- Closes the top of a drone's hub, under the battery and the flight controller.
- Datum: the umbrella's shaft, 12 mm in diameter, through the middle.
- The hub's recess is 3 mm deep: a square of 144 mm between sides, turned by 45°, with four flanks of 69 mm radius centred 134.4 mm out on x and y.
- At each side of the square an arm's heel, 27 mm wide, swings up. It sweeps a radius of 23.6 mm about a pivot 77 mm out and 13 mm below the recess floor.
- M3 fixings pass at (±25.5, ±25.5), (±25.5, ±57.5) and (62, 17), and two thinner screws at (±17, 0).
- Leads rise near y = 0: a pair of 3.8 mm at x = 48.5, spaced 4.8 mm, and thinner ones at x = ±33 to ±45.
- A 0.4 kg battery stands on it through posts. Light rain. One a year.

Posts and screws clamp this plate straight onto the hub, so it hardly bends. A flat 3 mm sheet, flush with the hub's rim, is enough. It prints flat in PETG without supports.

The outline follows the recess with 0.2 mm of play at the square's sides. Behind each arm it is cut back to 56.5 mm from the centre. Its lower edge is then √(20.5² + 13²) = 24.3 mm from the pivot, and the heel passes 0.7 mm inside it.

Two slots of 26 × 11 mm, centred at x = ±39, pass all the leads. The battery pair is 4.8 + 3.8 = 8.6 mm wide, which leaves over 1 mm on each side. The shaft's hole is 12.6 mm, and every screw hole is 3.4 mm.

The model, in CadQuery:

```python
"""Hub cover."""

from math import sqrt
import cadquery as cq

ARMS = (45, 135, 225, 315)
SIDES = (1, -1)
PIVOT_R = 77
M3_CLEAR = 3.4
HUB_R = 95
CHEEK_IN = 14
CHEEK_OUT = 26
WAIST_R = HUB_R - CHEEK_OUT
BACK_IN = 54  # the wall behind each hinge
COVER_T, COVER_R = 3, 72
POST_R = 36
POST_XY = POST_R / sqrt(2)
SHAFT_D = 12
COLLAR_SCREW_X = 17
COVER_SLOT, COVER_SLOT_X = (26, 11), 39
HEEL, HEEL_BEVEL = PIVOT_R - BACK_IN - 0.5, 3
BRACKET_POST = (62, 17)  # the post beside the battery's socket takes the push and pull of the plug
DAMPER_PITCH = 32
CARRIER_Y = -POST_XY - DAMPER_PITCH / 2
DAMPERS = [(s * POST_XY, CARRIER_Y + t * DAMPER_PITCH / 2) for t in SIDES for s in SIDES]
SHELF_POSTS = [*[(-x, -y) for x, y in DAMPERS], BRACKET_POST]


def hub_plate(reach, back, thickness):
    """Four arm stations out to that radius, with hollow flanks between them."""
    flanks = (
        cq.Workplane("XY")
        .polarArray(HUB_R * sqrt(2), 0, 360, 4)
        .circle(WAIST_R)
        .extrude(thickness)
    )
    notches = (
        cq.Workplane("XY")
        .polarArray(back + HUB_R / 2, ARMS[0], 360, 4)
        .rect(HUB_R, 2 * CHEEK_IN)
        .extrude(thickness)
    )
    return (
        cq.Workplane("XY")
        .rect(2 * reach, 2 * reach)
        .extrude(thickness)
        .rotate((0, 0, 0), (0, 0, 1), ARMS[0])
        .cut(flanks)
        .cut(notches)
    )


shaft_hole = cq.Workplane("XY").circle(SHAFT_D / 2 + 0.3).extrude(COVER_T)
slots = (
    cq.Workplane("XY")
    .pushPoints([(s * COVER_SLOT_X, 0) for s in SIDES])
    .rect(*COVER_SLOT)
    .extrude(COVER_T)
    .edges("|Z")
    .fillet(3)
)
screw_holes = (
    cq.Workplane("XY")
    .pushPoints([*DAMPERS, *SHELF_POSTS, *[(s * COLLAR_SCREW_X, 0) for s in SIDES]])
    .circle(M3_CLEAR / 2)
    .extrude(COVER_T)
)

cover = (
    hub_plate(COVER_R - 0.2, PIVOT_R - HEEL + HEEL_BEVEL - 1, COVER_T)
    .cut(shaft_hole)
    .cut(slots)
    .cut(screw_holes)
)

result = cover
```
